A hand knob clamps the post of an electrode holder to a laboratory instrument. It is made round a bought steel stud. From the stud's seating face as datum, an M6 thread goes 32 mm down and a 10 mm hexagon rises 13.6 mm, with a groove 8 mm across from 5.5 to 8 mm. The seat is a flat plastic lid, 30 mm wide and rounded about the stud's axis. The post's cover, 35.4 mm across, stands with its axis 44 mm away, and fingers must pass between. Users tighten with about 1 N m, often in gloves, when the post is set up or taken off. 1,500 knobs are used a year.

I mould the knob in ABS straight over the stud. The hexagon carries the torque, the groove stops the stud from pulling out, and no glue or screw is needed.

The foot is 30 mm across, as wide as the lid, which leaves 11 mm to the post's cover for the fingers. Above the foot the side tapers to 24 mm at a height of 16 mm, which also frees it from the mould.

A smooth side would miss the 1 N m. Where the fingers hold it, it is about 26 mm across; with a friction of 0.3, a pinch of 70 N gives 0.3 x 70 N x 0.026 m = 0.55 N m, and a wet glove gives less. So the side has twelve upright round ribs, about 2.4 mm wide and 1 mm proud, from the foot to a height of 14 mm. I reckon with half of the pinch on their flanks, at about 45° and without friction there, and half on the side between them. That gives (35 N + 0.3 x 35 N) x 0.027 m = 1.2 N m, and with a wet glove's friction of 0.1 still 1.0 N m. The ribs follow the taper, so they leave the mould with it and stay within the foot's 30 mm.

A solid lump of this size would sink as it cools. So a deep ring is cored out from below, between a hub of 15.2 mm round the hexagon and an outer wall of 2 to 3 mm, or about 3.4 mm at a rib. The top is slightly domed, and 2.4 to 2.7 mm thick over the stud.

The hexagon's underside is left bare at the seat, so steel takes the clamping force and the ABS only turns it.

The model, in OpenSCAD:

```openscad
// Knob.

$fn = 96;
eps = 0.01;

KNOB_D = [30, 24];
KNOB_H = 16;
KNOB_CROWN = 2.4;
RIBS = 12;
RIB = [1.2, 1, 1, 14];  // upright ribs for the fingers: radius, how far they stand out, and the heights of their ends
STUD_HEAD = 10;
STUD_GROOVE = [8, 5.5, 8];  // M6; its hexagon, and the groove in that: diameter, from, to

base = KNOB_D[0] / 2;
crown = KNOB_D[1] / 2;
under = KNOB_H - KNOB_CROWN;

// The arc that rounds an outer corner p, on the way anticlockwise from a to b.
function rounded(a, p, b, r, steps = 10) =
    let (
        from = atan2(p[1] - a[1], p[0] - a[0]) - 90,
        to = atan2(b[1] - p[1], b[0] - p[0]) - 90,
        m = [cos(from) + cos(to), sin(from) + sin(to)],
        centre = p - m * r / (1 + cos(to - from))
    )
    [for (i = [0 : steps])
        let (t = from + (to - from) * i / steps)
        centre + r * [cos(t), sin(t)]];

module hexagon(flats, z0, z1) {
    translate([0, 0, z0])
        cylinder(r = flats / sqrt(3), h = z1 - z0, $fn = 6);
}

// The head of the stud, which is bought, and moulded into the knob.
module knob_stud() {
    neck = STUD_GROOVE[0];
    z0 = STUD_GROOVE[1];
    z1 = STUD_GROOVE[2];
    translate([0, 0, -eps])
        cylinder(d = neck, h = z1 + 2 * eps);
    hexagon(STUD_HEAD, -eps, z0);
    hexagon(STUD_HEAD, z1, under);
}

// A round rib along the side between these corners (radius, z); its axis is sunk, so that its flanks leave the mould.
module knob_rib(low, high) {
    radius = RIB[0];
    proud = RIB[1];
    z0 = RIB[2];
    z1 = RIB[3];
    lean = (high[0] - low[0]) / (high[1] - low[1]);
    length = (z1 - z0) * sqrt(1 + lean * lean);
    translate([low[0] + (z0 - low[1]) * lean + proud - radius, 0, z0])
        rotate([0, atan(lean), 0])
            rotate_extrude($fn = 48)
                polygon(concat(
                    [[0, 0], [radius, 0]],
                    rounded([radius, 0], [radius, length], [0, length], radius - 0.1),
                    [[0, length]]
                ));
}

// The knob with its stud's room filled.
module moulded_knob() {
    low = [base - 1.3, 3];
    high = [crown, KNOB_H];
    top = [0, KNOB_H + 0.3];
    rotate_extrude()
        polygon(concat(
            [[0, 0], [7.6, 0], [7.9, under], [crown - 2.1, under],
             [base - 3.2, 0], [base, 0], [base, 1.2], low],
            rounded(low, high, top, 2),
            [top]
        ));
    for (k = [0 : RIBS - 1])
        rotate([0, 0, (k + 0.5) * 360 / RIBS])
            knob_rib(low, high);
}

difference() {
    moulded_knob();
    knob_stud();
}
```
